We need the right-hand door of a wheeled kitchen cabinet, 500 a year. It is splashed daily and opened by wet hands.

Datum: the vertical pivot axis, at the lower pivot's seat. The upper seat is 524 mm higher. Flanged bushes, 8 mm outside with a 2 mm flange, run on both pins; the lower flange carries the door.

The cabinet's front plane lies 12 mm ahead of the axis, and the door is flush with it. The centreline, where a second door meets it, is 385 mm away. The side wall's front edge stands 15 mm behind the axis and 10.8 to 12 mm outboard. The door must swing 180° past it.

A flush pull, body 118 x 30 x 18 mm, sits 280.5 mm from the axis and 478 mm up. A 30 N magnet, 345 mm from the axis and 504 mm up, has its face 2.7 mm behind the front plane and meets a 1.5 mm strike on the door.

The magnet's face at 2.7 mm and the 1.5 mm strike leave 1.2 mm for the skin. A flat 1.2 mm sheet of this size would flap, so all four edges fold back 24 mm. The folds also hide the pull's 18 mm body and provide the flanges that hold the bushes.

The material is 304 for the splashing. It is laser-cut and folded, with a small gap at each corner between the flanges.

The leaf is 394.5 x 519 mm. It starts 2 mm above the lower seat, on the bush flange, and ends 3 mm below the upper one, which leaves 1 mm over that flange. It stops 2 mm short of the centreline.

The hinge edge lies 11.5 mm beyond the axis. Its rear corner therefore swings at √(11.5² + 12²) = 16.6 mm, and the wall's nearest edge is 18.5 mm away.

The two 8 mm pivot holes are drilled in line after folding, because bending would shift them. Hands reach the cut edges, so these are rounded to 0.2 mm.

The part in CadQuery (millimetres):

```python
"""Right door."""

import cadquery as cq

CAB_T = 1.2
HALF_W = 397
CAB_BOTTOM = 153
APRON = 677
DOOR_T, DOOR_GAP = 24, 2
DOOR_EDGE_R = 0.2  # the doors' cut edges are brushed round
DOOR_W, DOOR_BOTTOM, DOOR_TOP = HALF_W - DOOR_GAP - 0.5, CAB_BOTTOM + 2, APRON - 3
PIVOT_X = HALF_W - DOOR_T / 2
BUSH_D = 8
PULL_X = 104.5
PULL_Z = 631
PULL_CUT = (118, 30)


def channel(w, l, h, t):
    """A sheet along Y with a flange folded up on each side, cut back at the bends' ends."""
    outside = (
        cq.Workplane("XY")
        .box(w, l - 6 * t, h, centered=(True, True, False))
        .edges("|Y and <Z")
        .fillet(2 * t)
    )
    inside = (
        cq.Workplane("XY", origin=(0, 0, t))
        .box(w - 2 * t, l, h, centered=(True, True, False))
        .edges("|Y and <Z")
        .fillet(t)
    )
    flanges = (
        cq.Workplane("XY", origin=(0, 0, 3 * t))
        .rarray(w - t, 1, 2, 1)
        .rect(t, l - 2 * (t + 0.2))
        .extrude(h - 3 * t)
    )
    return outside.cut(inside).union(flanges)


def fold_pan(size, t):
    """A sheet with four flanges folded up from z = 0, and relieved corners."""
    w, l, h = size
    ends = channel(l, w, h, t).rotate((0, 0, 0), (0, 0, 1), 90)
    return channel(w, l, h, t).union(ends)


DOOR_X, DOOR_Z = DOOR_GAP + DOOR_W / 2, (DOOR_BOTTOM + DOOR_TOP) / 2


def make_right_door(edge_break=DOOR_EDGE_R):
    """Its face on z = 0, with the origin in its middle; seen from the front, x runs to the right, y down and z into the cabinet.
    The brief's datum, the lower pivot's seat, lies at x = 185.75, y = 261.5, z = 12."""
    leaf = fold_pan((DOOR_W, DOOR_TOP - DOOR_BOTTOM, DOOR_T), CAB_T)

    # the flanges' free edges and the outer arcs at the ends of the bends
    leaf = (
        leaf.edges()
        .filter(
            lambda e: e.Length() > 2 * CAB_T
            and (e.geomType() == "CIRCLE" or e.Center().z > 3 * CAB_T)
        )
        .fillet(edge_break)
    )

    pull = (
        cq.Workplane("XY", origin=(PULL_X - DOOR_X, DOOR_Z - PULL_Z, 0))
        .box(*PULL_CUT, 2 * CAB_T)
        .edges("|Z")
        .fillet(1)
    )
    bushes = (
        cq.Workplane("XZ", origin=(PIVOT_X - DOOR_X, 0, DOOR_T / 2))
        .circle(BUSH_D / 2)
        .extrude(DOOR_Z, both=True)
    )
    return leaf.cut(pull).cut(bushes)


result = make_right_door()
```
